Design the short shaft that takes the flange-twist drive of a robot arm from a belt pulley to a mitre gear in the wrist. It spins at up to 8,425 rpm and sees 0.93 N m when the motor stalls. All positions are measured from the point where the two mitre gears' axes cross. The gear has an 8 mm bore from 7.9 to 21.5 mm, with a 2.5 mm cross-pin hole at 16. Two bearings of 8 mm bore follow, at 21.5 to 26.5 and 33.5 to 38.5 mm, each with a 7 mm spacer after it. The pulley has an 8 mm bore from 45.5 to 53.5 mm and a keyway for a 2 × 2 × 5 key. A cap with an M3 screw closes the pulley, and its spigot reaches in to 52 mm. The screw must clamp the whole row together. Quantity: 4,000 a year.

I make the shaft one plain diameter with no collar. The gear is pinned at one end and the end screw pulls from the other, so gear, bearing rings, spacers and pulley are drawn tight against each other.

It is 43.5 mm long and 7.99 mm across, so the bearings slide on. It starts 8 mm from the crossing point, level with the gear's front, and ends at 51.5 mm. That is 0.5 mm short of the cap's spigot, so the screw tightens the row before the cap can touch the shaft.

C45 steel is turned, then milled for the key, cross drilled, tapped M3 and blackened. At stall the belt pulls about 98 N, 14 mm outside the outer bearing's middle: 1.4 N m, or 27 MPa in bending. The torque puts 116 N on the pin at each side. The end screw's pull passes through the pin too: at 1 N m it is about 1.7 kN, or 830 N at each side, which makes 840 N together. A 2.5 mm coiled spring pin holds 1.95 kN at each side. The keyseat is 1.2 mm deep and lies wholly under the pulley.

The part in CadQuery (millimetres):

```python
"""Cross shaft, along z. z = 0 lies 39 mm from the point where the mitre gears' axes cross; the pulley's end points to +z."""

from math import radians, tan
import cadquery as cq

LEAD = 0.5
POINT = tan(radians(20))  # the cone of a 140 degree drill
PITCH = 0.5
SHAFT = 8
REACH = 7
BELT = 6  # the width that the motor's shaft is made for
BELT_PLAY = 1
RIM = 1
CAP_SPIGOT = 1.5
MITRE_PIN = 2.5
MITRE_PIN_AT = 16
FORE_MOTOR_X = 38.5
JOURNAL = (31, 39)

SHAFT_TIP = 8  # the mitre gears' shafts end this far from the apex
CROSS_PULLEY = FORE_MOTOR_X + REACH - JOURNAL[1]


def shaft_end():
    """How far a shaft reaches into its pulley: it stops short of the cap's spigot."""
    return RIM + BELT + BELT_PLAY - CAP_SPIGOT - 0.5


def tapped(size, depth, z):
    """A blind threaded hole, drilled two pitches deeper."""
    r, core, drilled = size / 2, (size - PITCH) / 2, depth + 2 * PITCH
    return (
        cq.Workplane("XZ", origin=(0, 0, z))
        .polyline([
            (0, 0.1), (r, 0.1), (r, -depth), (core, -depth),
            (core, -drilled), (0, -drilled - POINT * core),
        ])
        .close()
        .revolve(360, (0, 0), (0, 1))
    )


def pin_hole(d, z):
    """The cross hole for a mitre gear's pin."""
    return cq.Workplane("YZ", origin=(0, 0, z)).circle(MITRE_PIN / 2).extrude(d, both=True)


CROSS_END = CROSS_PULLEY + shaft_end()
CROSS_KEY = (5, 2, 2)
KEY_DEPTH = 1.2


def make_key():
    return (
        cq.Workplane("YZ", origin=(SHAFT / 2 - KEY_DEPTH, 0, (CROSS_PULLEY + CROSS_END) / 2))
        .slot2D(CROSS_KEY[0], CROSS_KEY[1], 90)
        .extrude(CROSS_KEY[2])
    )


tip = SHAFT_TIP - JOURNAL[1]

result = (
    cq.Workplane("XY", origin=(0, 0, tip))
    .circle(SHAFT / 2 - 0.005)
    .extrude(CROSS_END - tip)
    .edges("%CIRCLE")
    .chamfer(LEAD)
    .cut(tapped(3, 6, CROSS_END))
    .cut(pin_hole(SHAFT, MITRE_PIN_AT - JOURNAL[1]))
    .cut(make_key())
)
```
